This part carries a benchtop centrifuge's drive, bowl pillars, power supply and driver board inside the plastic base, and joins them to mains earth. Measured from the rotor axis, x right and y back, it rests on four bosses at 116x140 mm, held by M4 screws from below, and takes six M3 bracket screws (pairs 10 mm apart, 39.5 mm out, at 0, 120 and 240°), M4 pillars at 52x124 mm, the supply's M3 screws at 62x74 mm about (-77, -7), the board's M3 posts at 55x91 mm about (84, 0), an M4 earth stud at (42, 75) and cable ties at (-40, 75), (10, 54) and (34, -75). Case posts 13 mm thick at 220x144 mm and foot nuts 8 mm wide at 172x154 mm stand in the way; a forgotten tube shakes the drive with up to 0.025 x 419² x 0.07 = 307 N at 4000 rpm; yearly need 4,000.

Drive, bowl pillars, supply and board bolt to one sheet, so the sheet can also be the earth connection. That calls for metal: 2 mm galvanised steel, laser cut and left flat. Stud, supply and pillars are bonded through it.

The plate is 236 x 164 mm, wide enough for the supply on one side and the board on the other. A full rectangle would run into the case posts, so each corner is cut off by 50 x 30 mm. The slanted edges then pass 5 mm from the foot bolts' axes, about 1 mm clear of their nuts.

The boss holes are 5.4 mm for M4 clinch nuts pressed in from above; the screws from below pull them tighter into the sheet. The board's posts clinch into 4.2 mm holes. These holes are drilled in a jig, because a clinch part needs a close fit. Three pairs of 6 x 2.5 mm slots take the cable ties. The middle has a 30 mm hole.

The model, in build123d:

```python
"""Bottom plate."""

from build123d import *

PLATE_T, PLATE_Z, PLATE_GRID = 2, 17, (116, 140)
PLATE_TOP = PLATE_Z + PLATE_T
MOUNT_R = 19
MOUNT_H = 10
MOUNT_ANGLES = (0, 120, 240)
BRACKET_L = 21
BRACKET_HOLES = 10
CLINCH_M3 = 4.2
CLINCH_M4 = 5.4
SUPPLY_AT = (-77, -7)
SUPPLY_GRID = (62, 74)
DRIVER_AT = (84, 0)
DRIVER_GRID = (55, 91)
TIES = {"Mains": (-40, 75), "Power": (10, 54), "Panel": (34, -75)}
PILLAR_GRID = (52, 124)
EARTH_AT = (42, 75)


def grid(dx, dy):
    return [(i * dx / 2, j * dy / 2) for i in (-1, 1) for j in (-1, 1)]


def spot(place, *point):
    return tuple((place * Pos(*point)).position)


PLATE_SCREWS = grid(*PLATE_GRID)
PILLARS = grid(*PILLAR_GRID)
BRACKETS = [Rot(Z=a + 90) * Pos(0, -MOUNT_R - MOUNT_H, PLATE_TOP) for a in MOUNT_ANGLES]
BRACKET_NUTS = [(s * BRACKET_HOLES / 2, -BRACKET_L / 2) for s in (-1, 1)]
BRACKET_SCREWS = [spot(place, *p)[:2] for place in BRACKETS for p in BRACKET_NUTS]
SUPPLY_SCREWS = [(SUPPLY_AT[0] + x, SUPPLY_AT[1] + y) for x, y in grid(*SUPPLY_GRID)]
STANDOFFS = [(DRIVER_AT[0] + x, DRIVER_AT[1] + y) for x, y in grid(*DRIVER_GRID)]

with BuildPart() as plate:
    with BuildSketch() as outline:
        Polygon((118, -52), (118, 52), (68, 82), (-68, 82), (-118, 52), (-118, -52), (-68, -82), (68, -82), align=None)
        fillet(outline.vertices(), 6)
        for places, d in ((PILLARS, 4.5), (PLATE_SCREWS, CLINCH_M4), (BRACKET_SCREWS, 3.2), (SUPPLY_SCREWS, 3.5), (STANDOFFS, CLINCH_M3), ([EARTH_AT], 4), ([(0, 0)], 30)):
            with Locations(*places):
                Circle(d / 2, mode=Mode.SUBTRACT)
        with Locations(*TIES.values()), GridLocations(1, 7, 1, 2):
            SlotOverall(6, 2.5, mode=Mode.SUBTRACT)
    extrude(amount=PLATE_T)

result = plate.part
```
